The wrist half of a robot tool coupling needs a wear-resistant catch at each side for a sliding lip. Heights are from the robot flange, z = 0; the catch lies at +X.

- Seat in the aluminium body: inner wall radius 30.5, ends at ±35°, upright corners between them of radius 3.25, floor z 5, open outward and upward. A groove under the cup's floor runs in to x 27.5, up to z 8, 26.8 mm long.
- Cup: radius 35, floor z 15.3. Outer rim: radius 37.5.
- M2.5 thread in the seat's wall, at 13.5° and z 13.
- Bodies alone must touch at z 20.5.
- Lip: 19.5 mm wide, tip at radius 34.2 locked and 30.8 open. It bears under z 18.1 and has a 15° clamping ramp inside radius 31.45.
- A 4 mm stud on the slide travels from x 30.8 to 34.5 above z 18.1.
- Load: 1,017 N upward at radius 31.6; 100,000 changes.
- Yearly need: 2,000.

The lip rubs on a narrow strip at every change, so the catch is tool steel O1: milled soft, hardened, then ground under the lug, on top of the tongue and on the catch's underside.

The lug reaches in to radius 31.2, which leaves 0.4 mm to the open lip at its middle. It is 2.2 mm thick, from z = 18.1 to 20.3, and so lies 0.2 mm below the face where the bodies touch. At 1,017 N its root sees about 290 MPa, and the wall behind it up to about 440 MPa, bending and pull together, where the flat round the screw thins it to 2.1 mm. A 15° facet, 0.1 mm wide, on its inner edge meets the lip's ramp on a face instead of a sharp corner.

The upward pull does not go through the screw. A tongue hooks into the groove under the cup's floor and bears upward at z = 8. The screw's head has a flat seat and a hole with play, so the tongue alone sets the lug's height.

A 4.5 mm notch through the lug clears the stud.

The part in CadQuery (millimetres):

```python
"""Catch, at +X. Origin on the robot flange, on the coupling's axis; Z points to the tool."""

import cadquery as cq
from math import asin, cos, degrees, hypot, radians, sin, sqrt, tan

BODY_R = 37.5
BLEND_R = 5
EDGE = 0.4  # chamfer on outer edges
LEAD = 0.3  # chamfer that leads the tongue in
FIXED_H = 20.5
SUNK = 0.2  # the catch lies under the body's face, 0.1 at the least, so that the bodies alone seat
CUP_R = 35
CUP_DEPTH = 5.2
FLOOR_Z = FIXED_H - CUP_DEPTH
TRAVEL = 3.7
LUG_R, LUG_T = 31.2, 2.4
LUG_Z = FIXED_H - LUG_T
LUG_ANGLE = 20.5  # to each side
LUG_NOSE_R, LUG_ROOT_R = 1, 2.1
RAMP, LUG_EDGE = 15, 0.1  # degrees, and the width of the facet that meets it on the lug
STUD_X = 34.2
STUD_NOTCH_D = 4.5
CATCH_ANGLE = 35  # to each side
CATCH_R, CATCH_Z, CATCH_CORNER_R = 30.5, 5, 3.25
CATCH_TOP = FIXED_H - SUNK
CATCH_PLAY = 0.05
TONGUE_X, TONGUE_TOP, TONGUE_GAP = 27.7, 8, 0.2  # hooks under the cup's floor
TONGUE_LEAD_Y = 7  # chamfered to each side of its middle, which enters first
CATCH_SCREW_ANGLE = 13.5
CATCH_SCREW_Z = 13
NOTCH_X, NOTCH_DEPTH = 34.4, 3
FLAT_W = 10.6
FLAT_R = round(sqrt(BODY_R**2 - (FLAT_W / 2) ** 2), 1)
CATCH_HOLE, CATCH_HEAD_D, CATCH_HEAD_H = 2.9, 5, 1.4  # a flat seat, so that the tongue alone sets the catch's height
BOTH = (1, -1)


def slope(angle):
    return tan(radians(angle))


def polar(r, angle):
    return r * cos(radians(angle)), r * sin(radians(angle))


def lug_facet():
    """The facet on the lug's edge as (radius, z), from the land up, and on into the air."""
    return [(LUG_R + LUG_EDGE, LUG_Z), (LUG_R - LUG_EDGE, LUG_Z + 2 * LUG_EDGE * slope(RAMP))]


def corners(body, *points):
    """The body's upright edges nearest to these points."""
    upright = body.edges("|Z").vals()
    return body.newObject(
        [min(upright, key=lambda e: hypot(e.Center().x - x, e.Center().y - y)) for x, y in points]
    )


def turned(profile):
    """A solid of revolution about Z through (radius, z) points."""
    return cq.Workplane("XZ").polyline(profile).close().revolve(360, (0, 0, 0), (0, 1, 0))


def sector(inner, outer, bottom, top, angle=CATCH_ANGLE, inset=CATCH_PLAY):
    """A piece of a ring about +X, its end faces set in from the angle to each side."""
    a = angle - degrees(asin(inset / inner))
    b = angle - degrees(asin(inset / outer))
    return (
        cq.Workplane("XY", origin=(0, 0, bottom))
        .moveTo(*polar(inner, -a))
        .threePointArc((inner, 0), polar(inner, a))
        .lineTo(*polar(outer, b))
        .threePointArc((outer, 0), polar(outer, -b))
        .close()
        .extrude(top - bottom)
    )


def tongue_groove_y():
    """Half the length of the groove for the catch's tongue."""
    return round(sqrt(CATCH_R**2 - (TONGUE_X - TONGUE_GAP) ** 2) + TONGUE_GAP, 1)


def catch_tongue(bottom):
    """The tongue, which blends into the catch's wall at both ends."""
    hollow_r = CATCH_R + CATCH_PLAY
    y = sqrt(hollow_r**2 - TONGUE_X**2)
    hollow = (
        cq.Workplane("XY", origin=(0, 0, bottom))
        .moveTo(TONGUE_X, -y)
        .lineTo(TONGUE_X, y)
        .threePointArc((-hollow_r, 0), (TONGUE_X, -y))
        .close()
        .extrude(TONGUE_TOP - bottom)
        .edges("|Z")
        .fillet(BLEND_R)
    )
    return (
        cq.Workplane("XY", origin=(CATCH_R - BLEND_R, 0, bottom))
        .box(BLEND_R + 1, 2 * tongue_groove_y(), TONGUE_TOP - bottom, centered=(False, True, False))
        .cut(hollow)
    )


low, facet = CATCH_Z + CATCH_PLAY, lug_facet()

# the catch at the rim: the cup's wall with the lug
lug = sector(CUP_R, BODY_R, LUG_Z, CATCH_TOP).union(
    sector(LUG_R, CUP_R + 1, LUG_Z, CATCH_TOP, LUG_ANGLE, 0)
)
for r, blend in ((LUG_R, LUG_NOSE_R), (CUP_R, LUG_ROOT_R)):
    lug = corners(lug, *[polar(r, s * LUG_ANGLE) for s in BOTH]).fillet(blend)
lug = (
    lug.faces(">Z")
    .edges()
    .filter(lambda e: abs(e.Center().y) < BODY_R / 2)
    .chamfer(EDGE)
    .cut(turned([(0, LUG_Z), *facet, (0, facet[-1][1])]))
)

# the catch below the cup's floor
catch = sector(CATCH_R, BODY_R, low, FLOOR_Z)
catch = corners(catch, *[polar(CATCH_R, s * CATCH_ANGLE) for s in BOTH]).fillet(CATCH_CORNER_R + TONGUE_GAP)
catch = catch.union(catch_tongue(low))

# lead-in of the tongue
lead_in = (
    cq.Workplane("XY", origin=(TONGUE_X - 2 * LEAD, 0, TONGUE_TOP - 2 * LEAD))
    .slot2D(2 * TONGUE_LEAD_Y + 2 * LEAD, 2 * LEAD, 90)
    .extrude(3 * LEAD, taper=-45)
)
catch = catch.cut(lead_in).union(sector(CUP_R, BODY_R, FLOOR_Z, LUG_Z)).union(lug)

# notch for the slide's stud
notch = (
    cq.Workplane("XY", origin=(STUD_X - TRAVEL, 0, FIXED_H))
    .slot2D(2 * (NOTCH_X - STUD_X + TRAVEL) + STUD_NOTCH_D, STUD_NOTCH_D)
    .extrude(-NOTCH_DEPTH)
)
catch = catch.cut(notch)

# flat and hole for the screw
catch_screw = cq.Plane(
    origin=(*polar(FLAT_R, CATCH_SCREW_ANGLE), CATCH_SCREW_Z),
    xDir=(*polar(1, CATCH_SCREW_ANGLE + 90), 0),
    normal=(*polar(1, CATCH_SCREW_ANGLE), 0),
)
catch = (
    catch.cut(cq.Workplane(catch_screw).rect(2 * FLAT_W, FLAT_W).extrude(1))
    .copyWorkplane(cq.Workplane(catch_screw))
    .pushPoints([(0, 0)])
    .cboreHole(CATCH_HOLE, CATCH_HEAD_D, CATCH_HEAD_H, FLAT_R - CATCH_R + 1)
)

result = catch
```
